Please design the cap that holds the drive bearing of a motor-tuned capacitor. Heights are from the floor of its recess, 58 mm across and 11 mm deep.

- **Floor:** four M3 threads on a 44 mm circle. Two 11 mm water pipes stand opposite each other on that circle, midway between threads.
- **Guide sleeve:** its flange, 29.95 mm across and 2 mm high, lies on the floor. It centres the cap and must not rock.
- **Nut:** its flange, 25 mm across and 3 mm thick, starts on the sleeve and must stop after 10.5 mm. Its screw heads stand 2.5 mm higher, within 21.5 mm diameter.
- **Bearing:** 10 x 26 x 12 mm, from height 19.5 mm, renewable.
- **Coupling:** starts at 42 mm.

Running thrust is 554 N towards the floor. A stop can load the bearing with 2,050 N either way. The drive must breathe, and a grease needle must reach the screw above the recess. The cap is fitted after the bake and stays below 125 °C. Yearly need: 2,000.

One turned piece carries the bearing, stops the nut and clamps the sleeve. It never sees the bake, so 6061-T6 keeps its strength.

A 30 mm recess centres the cap on the sleeve's flange. It is 1.95 mm deep over a 2 mm flange, so the four M3 screws nip the sleeve and it cannot rock.

The ledge starts at 2 + 3 + 10.5 = 15.5 mm, where it stops the nut, and ends at 19.5 mm, where it carries the bearing. Its 22.5 mm hole lets the nut's screw heads in.

A circlip groove holds the bearing against outward load. The wall there is 1.9 mm, and 2,050 N over 174 mm² gives 12 MPa.

The 31 mm body passes the water pipes with 1 mm to spare. Two open slots, 11.8 mm wide, let the 54 mm flange past them.

A 2 mm side hole at 13 mm height, just above the recess, lets air through and admits the grease needle.

The model, in build123d:

```python
"""Bearing cap. Its ledge carries the bearing, and stops the nut's rim at least capacitance, clear of the screw heads."""

from build123d import *

EDGE = 0.3  # broken edges and lead-ins
RING_EDGE = 0.5
STROKE = 10.5
PORT_PCD = 44
PORT_ANGLE = 135
SLEEVE_FLANGE_D, SLEEVE_FLANGE_T, SLEEVE_NIP = 30, 2, 0.05  # the cap clamps the flange
VENT_D = 2
NUT_FLANGE_T = 3
BEARING_D = 26
BEARING_W = 12
BEARING_SEAT_D = BEARING_D - 0.01
BORE_GROOVE_D = 27.2
BORE_CLIP_T = 1.2
CLIP_PLAY = 0.1
CAP_D, CAP_EDGE, CAP_BORE, CAP_HOLE, CAP_LEDGE, CAP_RIM, CAP_VENT_Z = 31, 1, 26, 22.5, 4, 3, 13
CAP_FLANGE_D, CAP_FLANGE_T, CAP_SLOT = 54, 4, 11.8
CAP_N = 4
CAP_SCREW_HOLE = 3.4
CAP_CEILING = SLEEVE_FLANGE_T + NUT_FLANGE_T + STROKE
CAP_SEAT = CAP_CEILING + CAP_LEDGE
CAP_H = CAP_SEAT + BEARING_W + CAP_RIM


def boss(d, z0, z1, mode=Mode.ADD):
    with Locations((0, 0, (z0 + z1) / 2)):
        Cylinder(d / 2, abs(z1 - z0), mode=mode)


def bore(d, z0, z1):
    boss(d, z0, z1, Mode.SUBTRACT)


def cross_hole(d, z, r0, r1, angle=-90):
    with Locations(Rot(0, 0, angle) * Location((0, 0, z), (0, 90, 0))):
        bore(d, r0, r1)


def rims(builder, *places):
    """The circular edges at these (diameter, z)."""
    return [e for e in builder.edges().filter_by(GeomType.CIRCLE)
            if any(abs(2 * e.radius - d) + (e.arc_center - Vector(0, 0, z)).length < 1e-3 for d, z in places)]


grooved = True

clip = CAP_SEAT + BEARING_W
with BuildPart() as cap:
    boss(CAP_FLANGE_D, 0, CAP_FLANGE_T)
    boss(CAP_D, CAP_FLANGE_T, CAP_H)
    bore(SLEEVE_FLANGE_D, 0, SLEEVE_FLANGE_T - SLEEVE_NIP)
    bore(CAP_BORE, 0, CAP_CEILING)
    bore(CAP_HOLE, 0, CAP_H)
    bore(BEARING_SEAT_D, CAP_SEAT, CAP_H)
    if grooved:
        bore(BORE_GROOVE_D, clip, clip + BORE_CLIP_T + CLIP_PLAY)
    chamfer(rims(cap, (CAP_D, CAP_H)), CAP_EDGE)
    fillet(rims(cap, (CAP_D, CAP_FLANGE_T)), RING_EDGE)
    chamfer(rims(cap, (CAP_FLANGE_D, 0), (CAP_FLANGE_D, CAP_FLANGE_T), (BEARING_SEAT_D, CAP_H), (SLEEVE_FLANGE_D, 0)), EDGE)
    with PolarLocations(PORT_PCD / 2, CAP_N):
        bore(CAP_SCREW_HOLE, 0, CAP_FLANGE_T)
    with BuildSketch(), PolarLocations(PORT_PCD / 2 + CAP_SLOT / 2, 2, PORT_ANGLE):
        SlotCenterToCenter(CAP_SLOT, CAP_SLOT)
    extrude(amount=CAP_FLANGE_T, mode=Mode.SUBTRACT)
    cross_hole(VENT_D, CAP_VENT_Z, 0, CAP_D)  # an oiler's needle reaches the thread through it, over the rim of the recess that the cap stands in

result = cap.part
```
